- Closes the tail of a pool cleaner between two side rails and carries the lid's hinges.
- Measured in mm: x rearward from the front axle, y from the centre plane, z up from the floor.
- Rails: inner faces at y ±141. Each has two 5 mm pegs, 7 long, at (x, z) 325, 214 and 320, 244.
- Lower body: its rim rises rearward at 18°, from z 200 at x 317.
- Closed lid: its underside is at about z 283 in the middle, at x 330; its rear edge swings down outside this part.
- Hinges: two feet at y ±76 bear on the plane x 330.5, each 30 wide, z 224 to 255, with two ST3.9 x 13 thread-forming screws at z 230, 17 apart.
- Load: a push on the open lid twists each hinge rearward with 3.1 N m.
- Strong sun, pool water.
- 30,000 a year.

The skin alone would be a simple panel; the hinges decide the rest. It is 2.5 mm thick at the sides and above the step at z 253. Below the step the rear wall is thicker, from about 3 mm at the rim to 4 mm just under the step, because its inside runs on straight. With 3.1 N m on a foot, its top edge presses on the cover and its screws pull 25 mm lower. That is about 125 N, or 62 N per screw, into bosses with 12 mm deep pilot holes.

Each foot sits in a frame of upright and level ribs. Crossed ribs run from there to the side walls, so the twist reaches the rails' pegs and does not bend the panel. The pegs are 30 mm apart and see about 100 N each, or 5 MPa of shear.

ASA keeps its colour and toughness in the sun. Ribs and bosses all point forward, along the mould's opening. Only the peg holes in the side walls need cross pins. The top edge stays 0.8 mm under the lid, so the lid can swing past it.

The model, in build123d:

```python
"""Rear cover. Each hinge is screwed into a frame of ribs, and crossed ribs take its twist to the sides."""

import functools
import math
from build123d import *

WALL = 2.5
DRAFT = 1.0
LOW_DRAFT = 0.6  # on the side walls, the screw bosses and the long level rib
SHUT_OFF = 3.0  # the lid's sides lean by this and 0.2 more
SEAM = 0.3
PILOT = 3.1
BOSS = 8.0
PILOT_DEPTH = 12.0
SIDE = 164.0
SEAM_START = (70.0, 119.3)
SEAM_ANGLE = 18.1
TAIL, TAIL_CORNER, TAIL_FLAT = 350.0, 336.0, 95.0
CENTRE_HALF = 140.5  # of the covers between the rails
REAR_PEGS = [(325, 214), (320, 244)]
COVER_PEG = (5.0, 7.0)
CREASE_Z, CREASE_ANGLE, SHOULDER = 224.0, 5.3, 36.0
TAIL_ROWS = [(190, 353, 343), (252.5, 343.3, 335), (254, 341.4, 333.4), (300, 330, 327.8)]  # height, x in the middle and beside the rails; the cover steps in under its top facet
HINGE_X = 327.5
HINGE_Y = 76.0
LID_GAP = 0.8
HINGE_FOOT = (30.0, 3.0, 224.0, 255.0)
HINGE_SCREW = (8.5, 230.0)
ROOF = [  # x, heights of the knee, the shoulder and the hump's foot, half width of the hump, crown, reach of the blend along x
    (-70, 247, 255, 256, 30, 259, 0), (0, 258, 267, 269, 30, 274, 20), (35, 260, 269, 276, 32, 283, 2), (40, 270, 277, 278, 32, 284.5, 3), (54, 275, 282, 283, 33, 288, 8),
    (119, 280, 287, 290, 42, 299, 25), (190, 282, 290, 293, 60, 302, 30), (270, 284, 293, 296, 78, 306.5, 10), (360, 268, 275, 275.3, 98, 276, 0)]


def slope(degrees):
    return math.tan(math.radians(degrees))


def seam_z(x):
    return SEAM_START[1] + (x - SEAM_START[0]) * slope(SEAM_ANGLE)


def crease_z(x):
    return CREASE_Z + x * slope(CREASE_ANGLE)


def both_sides(half):
    """Corners of a plan that is symmetric about the centre plane, from those of one side."""
    return half + [(c[0], -c[1], *c[2:]) for c in half[::-1] if c[1]]


def oblong(x, y, length, width, r=0.0):
    return [(x + i * length / 2, y + j * width / 2, r) for i, j in ((-1, -1), (1, -1), (1, 1), (-1, 1))]


def outline(corners, at=0.0, inset=0.0, plane=Plane.XY, flowing=False):
    """A sketch through corners (u, v) or (u, v, radius), at a height over the plane.
    inset moves all edges in, or each by its own amount; flowing blends the corners with parabolas, for sculpted lofts."""
    points = [Vector(c[0], c[1], at) for c in corners]
    ways = [(q - p).normalized() for p, q in zip(points, points[1:] + points[:1])]
    hand = math.copysign(1, sum(p.cross(q).Z for p, q in zip(points, points[1:] + points[:1])))
    insets = inset if isinstance(inset, list) else [inset] * len(points)
    bends = []
    for k, corner in enumerate(corners):
        before, after = ways[k - 1], ways[k]
        turn, half = before.cross(after).Z * hand, math.acos(max(-1, min(1, before.dot(after)))) / 2
        tip = points[k] + (after * insets[k - 1] - before * insets[k]) / turn
        if len(corner) > 2 and corner[2]:
            r = max(corner[2] - math.copysign(1, turn) * (insets[k - 1] + insets[k]) / 2, 0.3)
            middle = tip if flowing else tip + (after - before).normalized() * r * (1 / math.cos(half) - 1)
            bends.append([tip - before * r * math.tan(half), middle, tip + after * r * math.tan(half)])
        else:
            bends.append([tip])
    edges = []
    for bend, following in zip(bends, bends[1:] + bends[:1]):
        edges += [(Edge.make_bezier if flowing else Edge.make_three_point_arc)(*bend)] if len(bend) > 1 else []
        edges.append(Edge.make_line(bend[-1], following[0]))
    return plane * Face(Wire(edges))


def eased(points, reaches):
    """Control points of a path whose corners are blended by parabolas, as one or three for each corner."""
    def toward(p, q, reach):
        return p + (q - p) * min(reach / (q - p).length, 0.45)

    return [[toward(p, points[k - 1], reach), p, toward(p, points[(k + 1) % len(points)], reach)] if reach else [p] for k, (p, reach) in enumerate(zip(points, reaches))]


def stretches(reaches):
    """Which of those control points make each blend, and each straight after it."""
    runs, k = [], 0
    for reach in reaches:
        if reach:
            runs.append([k, k + 1, k + 2])
            k += 2
        runs.append([k, k + 1])
        k += 1
    return runs


def sculpted(sections, blends, inset=0.0):
    """A solid through like sections of corners (x, y, z, reach of the corner's blend); the first and the last are flat.
    blends: how far the faces are blended at each section. inset moves the faces in along their normals, and leaves the ends open to a cut."""
    rings = [sum(eased([Vector(c[:3]) for c in ring], [c[3] for c in ring]), []) for ring in sections]
    net = [list(ring) for ring in zip(*(sum(eased(rail, blends), []) for rail in zip(*rings)))]
    count, middle = len(net[0]), lambda ring: sum(ring, Vector()) / len(ring)
    facing = lambda ring: sum((p.cross(q) for p, q in zip(ring, ring[1:] + ring[:1])), Vector()).normalized()
    hand = math.copysign(1, facing(net[0]).dot(middle(net[-1]) - middle(net[0])))

    def moved_in(i, j):
        p = net[i][j]
        normals = [(net[i][(j + a) % count] - p).cross(net[i + b][j] - p).normalized() * (a * b * hand) for a in (-1, 1) for b in (-1, 1) if 0 <= i + b < len(net)]
        mean = middle(normals)
        return p - mean * (inset / mean.dot(mean))

    ends = {i: facing(net[i]) for i in (0, -1)}
    net = [[moved_in(i, j) for j in range(count)] for i in range(len(net))]
    for i, normal in ends.items():
        centre = middle(net[i])
        net[i] = [p - normal * (p - centre).dot(normal) for p in net[i]]
    around = [[j % count for j in run] for run in stretches([c[3] for c in sections[0]])]
    faces = [Face.make_bezier_surface([[net[i][j] for j in run] for i in rise]) for rise in stretches(blends)[:-1] for run in around]
    faces += [Face(Wire([(Edge.make_bezier if len(run) > 2 else Edge.make_line)(*(net[i][j] for j in run)) for run in around])) for i in ends]
    return Solid(Shell(faces)).fix()


def tapered(corners, start, end, draft=DRAFT, inset=0.0, plane=Plane.XY, mode=Mode.ADD):
    """An extrusion that narrows from start to end by the draft."""
    return loft([outline(corners, start, inset, plane), outline(corners, end, inset + abs(end - start) * slope(draft), plane)], ruled=True, mode=mode)


def across(corners, half=250.0, inset=0.0, mode=Mode.ADD):
    """A side view, extruded right across the robot."""
    return extrude(outline(corners, half, inset, Plane.XZ), 2 * half, dir=(0, 1, 0), mode=mode)


def rounds(spots, d, start, end, draft=0.0, plane=Plane.XY, mode=Mode.ADD):
    """Bosses or holes of diameter d at start, which narrow toward end by the draft."""
    way, high, align = plane.z_dir * math.copysign(1, end - start), abs(end - start), (Align.CENTER, Align.CENTER, Align.MIN)
    with Locations(*[Plane(plane.from_local_coords((u, v, start)), z_dir=way) for u, v in spots]):
        if draft:
            return Cone(d / 2, d / 2 - high * slope(draft), high, align=align, mode=mode)
        return Cylinder(d / 2, high, align=align, mode=mode)


def holes(spots, d, start, end, draft=0.0, plane=Plane.XY):
    return rounds(spots, d, start, end, draft, plane, Mode.SUBTRACT)


def roof_base(x):
    return crease_z(x) + SHOULDER - 7


def tail_section(z, middle, beside):
    return both_sides([(280, CENTRE_HALF + (TAIL_CORNER - 280) * slope(LOW_DRAFT), z, 0), (beside, CENTRE_HALF + (TAIL_CORNER - beside) * slope(LOW_DRAFT), z, 4), (middle, TAIL_FLAT, z, 20)])


@functools.cache
def tail_skin(inset=0.0):
    """The rear cover. Its inside runs on smoothly behind the step."""
    rows = TAIL_ROWS[:1] + TAIL_ROWS[2:] if inset else TAIL_ROWS
    return sculpted([tail_section(*row) for row in rows], [0] * len(rows), inset)


def roof_side(z):
    return CENTRE_HALF - (z - roof_base(0)) * slope(SHUT_OFF + 0.2)


@functools.cache
def roof_skin(inset=0.0):
    """The outside of the closed lid and of the fixed cover ahead of it, in one: leaning sides, and a hump that widens to the rear."""
    def section(x, knee, shoulder, foot, hump, crown):
        half = [(roof_side(230), 230, 0), (roof_side(knee), knee, 3), (roof_side(knee) - 0.65 * (shoulder - knee), shoulder, 5), (hump + 18, foot, 7), (hump, crown, 7)]
        return both_sides([(x, *corner) for corner in half])

    return sculpted([section(*row[:-1]) for row in ROOF], [row[-1] for row in ROOF], inset)


PEG_HOLE = COVER_PEG[0] + 0.2
LID_EDGE = [(272, roof_base(272)), (309, roof_base(272)), (360, 268)]  # of the lid's sides
TAIL_LIMITS = [(380, seam_z(380) + SEAM), (317, seam_z(317) + SEAM), (311, 251), (311, 300), (380, 300)]
HINGE_SEAT = HINGE_X + HINGE_FOOT[1]
HINGE_SCREWS = [(hand * HINGE_Y + side * HINGE_SCREW[0], HINGE_SCREW[1]) for hand in (-1, 1) for side in (-1, 1)]
BRACE_X, BRACE_Z = 324.0, (220.0, 249.0)


def under_lid(gap):
    """All that lies this far under the lid's roof and under the edges of its sides."""
    with BuildPart() as room:
        add(roof_skin(WALL + gap))
        across([(x, z - gap) for x, z in LID_EDGE] + [(LID_EDGE[-1][0], 150), (LID_EDGE[0][0], 150)])
    return room.part


(wide, _, _, top), back = HINGE_FOOT, TAIL + 2
beside = wide / 2 + 1.4
with BuildPart() as ribs:
    for hand in (-1, 1):
        for y in (hand * HINGE_Y - beside, hand * HINGE_Y + beside):
            tapered(oblong(y, (BRACE_Z[0] + top) / 2, 2.4, top - BRACE_Z[0] + 5), back, BRACE_X - 0.5, 0.52, plane=Plane.YZ)
        for z in (HINGE_SCREW[1], top - 1.5):
            tapered(oblong(hand * HINGE_Y, z, 2 * beside, 2.2), back, HINGE_SEAT, 0.52, plane=Plane.YZ)
        inner, outer = hand * (HINGE_Y + beside), hand * (CENTRE_HALF - WALL / 2)
        for start, end in (BRACE_Z, BRACE_Z[::-1]):
            loft([outline([(inner, start - t), (outer, end - t), (outer, end + t), (inner, start + t)], x, plane=Plane.YZ) for x, t in ((back, 1.3), (BRACE_X, 1))], ruled=True)
    tapered(oblong(0, BRACE_Z[0], 2 * (HINGE_Y + beside), 2.5), back, BRACE_X + 4, LOW_DRAFT, plane=Plane.YZ)
    rounds(HINGE_SCREWS, BOSS, HINGE_SEAT, back, -LOW_DRAFT, Plane.YZ)
    add(tail_skin(WALL / 2), mode=Mode.INTERSECT)
with BuildPart() as cover:
    add(tail_skin())
    add(tail_skin(WALL), mode=Mode.SUBTRACT)
    across(TAIL_LIMITS, mode=Mode.INTERSECT)
    add(under_lid(LID_GAP), mode=Mode.INTERSECT)
    add(ribs.part)
    holes(HINGE_SCREWS, PILOT + 0.1, HINGE_SEAT, HINGE_SEAT + PILOT_DEPTH, 0.52, Plane.YZ)
    for hand in (-1, 1):
        holes(REAR_PEGS, PEG_HOLE, hand * (CENTRE_HALF - WALL - 0.5), hand * SIDE, plane=Plane.XZ)

result = cover.part
```
